A 105 kg battery hangs in this tray between a vehicle's two long beams, whose inner faces are 848 mm apart, give or take what welding does. Heights are from the floor, lengths from the tray's middle. Each beam has M8 threads at ±205, height 62, and cable windows that start at height 90. The battery is 500 long and 180 high, with its middle 33 toward the vehicle's end, and has four holes for M8 screws, 784 apart across and 280 along, in a foot 811 wide and 3 thick. Hatch ribs hang down to 222, and nothing may come below 20. The tray goes in from above, between ledges 665 apart along the vehicle. The battery is lowered in from above, when nobody can reach underneath. One is needed per vehicle, 40 a year.

At 40 a year a folded channel needs no tooling: 4 mm S235, laser-cut, bent twice and zinc plated. It is 650 long, with sides 50 high that end at 78, below the cable windows.

It is 844.8 wide outside, so 1.6 mm is left at each beam for a washer, which can be left out or doubled to suit the welded frame. The side holes are 10 mm, for M8 with some play.

The floor's top is at 32, which puts the battery's lid at 212, 10 under the ribs. Its four screws need nuts that hold themselves, so holes of 10.5 take weld nuts from below; at 5.5 high they end at 22.5, above the limit. The screws reach lower: M8 x 16 on 1.6 mm washers end at 20.6, and the next length, 20, would end at 16.6, below the limit.

The screws sit 30 mm inside the tray's outer faces. The battery's stiff case spans the middle, and its 1,030 N bends the floor there to only about 9 MPa.

The part in OpenSCAD (millimetres):

```openscad
// Battery tray. Y is up from the floor; Z runs from the tray's middle toward the vehicle's end.
// TRAY_Y and the battery's place are measured from the vehicle's middle, with that end at -y.

$fn = 96;
eps = 0.01;

BEAM_X = 424;
TRAY_Z = 28;
TRAY_T = 4;
TRAY_R = 5;
TRAY_L = 650;
TRAY_Y = 357;
TRAY_TOP = 78;
TRAY_SCREW_Y = 205;
TRAY_SCREW_Z = 62;
TRAY_SCREW_HOLE = 10;
TRAY_WASHER = [8.4, 16, 1.6];  // one also lies behind each flange, and is left out or doubled to suit the welded frame
TRAY_X = BEAM_X - TRAY_WASHER[2];
WELD_NUT_HOLE = 10.5;  // DIN 929 M8
TRAY_FLOOR = TRAY_Z + TRAY_T;
BATTERY_AT = [0, -390];
BATTERY_SCREWS = [784, 280];

middle = -TRAY_Y;

// The corners of a rectangle of screws.
function pattern(pitch, at = [0, 0]) =
    [for (a = [-1, 1], b = [-1, 1]) [at[0] + a * pitch[0] / 2, at[1] + b * pitch[1] / 2]];

// A rectangle about the Y axis with its two lower corners rounded.
module trough(half_width, bottom, top, radius) {
    hull() {
        for (side = [-1, 1])
            translate([side * (half_width - radius), bottom + radius])
                circle(radius);
        translate([-half_width, bottom + radius])
            square([2 * half_width, top - bottom - radius]);
    }
}

// The section of the bent sheet.
module folded() {
    difference() {
        trough(TRAY_X, TRAY_Z, TRAY_TOP, TRAY_R + TRAY_T);
        trough(TRAY_X - TRAY_T, TRAY_FLOOR, TRAY_TOP + eps, TRAY_R);
    }
}

module tray() {
    difference() {
        linear_extrude(TRAY_L, center = true)
            folded();

        // flange screws
        for (z = [-TRAY_SCREW_Y, TRAY_SCREW_Y])
            translate([0, TRAY_SCREW_Z, z])
                rotate([0, 90, 0])
                    cylinder(h = 2 * BEAM_X, d = TRAY_SCREW_HOLE, center = true);

        // battery screws
        for (p = pattern(BATTERY_SCREWS, BATTERY_AT))
            translate([p[0], 0, middle - p[1]])
                rotate([-90, 0, 0])
                    cylinder(h = TRAY_FLOOR + eps, d = WELD_NUT_HOLE);
    }
}

tray();
```
